Each side of a robot's sensor tower needs a white wall that closes it and carries a dome camera of about 1 kg. The wall stands between two legs of 20 mm slotted profile, 221 mm long and 188 mm apart between centres. Their slots are 6.2 mm wide and 6.25 mm deep and hold a rubber channel with 0.75 mm walls. Pivot joints, 20 mm wide, extend each leg by 16 mm to its pivot at both ends. Their other halves reach 16 mm further, to a rail below and a bar above, between which the legs lean by 15°. The wall should cover the gap beside both halves too. The camera's flat base is 164 mm across, with three M4 threads on a 130 mm circle and a network socket in the middle. Its screws come from inside the tower, through an aluminium ring that backs the wall, 2.28 mm thick and 110 mm inside by 150 mm outside. A hand may load the camera with 250 N. Sun, rain and salt air reach the wall, and 20 are used a year.

I hold the wall in the legs' slots, so it needs no screws along its edges. White acrylic, 5 mm thick, is squeezed slightly by the rubber channel, which stops rattles and lets the sheet expand. It needs no paint, and the laser cuts the whole outline.

The middle 220 mm is 177 mm wide, which puts a 4.5 mm tongue into each slot. Above and below, the sheet narrows to 167 mm to pass between the pivot joints and runs on to 283 mm overall.

The M4 camera screws get 5.5 mm holes, because acrylic cracks where a screw bears on its edge. The aluminium ring carries their heads, which would overlap such holes by only 1 mm. A 30 mm hole in the middle passes the network plug. The camera's base covers nearly the full width and spreads its load towards the legs. Even so, acrylic is brittle, and the 250 N case must be tested.

CAD program (OpenSCAD, mm):

```openscad
// Tower side panel.

$fn = 96;

CLEAR_5 = 5.5;  // clearance hole
BAR = 20;
TOWER_X = 94;
LEG_L = 221;
JOINT_REACH = 16;
LEG_SPAN = LEG_L + 2 * JOINT_REACH;
PANEL_T = 5;
PANEL_TONGUE = 4.5;
PANEL_PLAY = 0.5;
CAMERA_SCREW_R = 65;
CAMERA_HOLE = 30;

function polar(r, angles) = [for (a = angles) [r * cos(a), r * sin(a)]];

// Round holes, to be cut from a sketch.
module holes(d, places) {
    for (p = places)
        translate(p) circle(d = d);
}

CAMERA_SCREWS = polar(CAMERA_SCREW_R, [90, 210, 330]);

edge = TOWER_X - BAR / 2 - PANEL_PLAY;
tongue = TOWER_X - BAR / 2 + PANEL_TONGUE;
end = LEG_SPAN / 2 + JOINT_REACH - 1;
leg = LEG_L / 2 - PANEL_PLAY;

module panel() {
    linear_extrude(height = PANEL_T, center = true)
        difference() {
            union() {
                square([2 * edge, 2 * end], center = true);
                square([2 * tongue, 2 * leg], center = true);
            }
            holes(CAMERA_HOLE, [[0, 0]]);
            holes(CLEAR_5, CAMERA_SCREWS);
        }
}

panel();
```
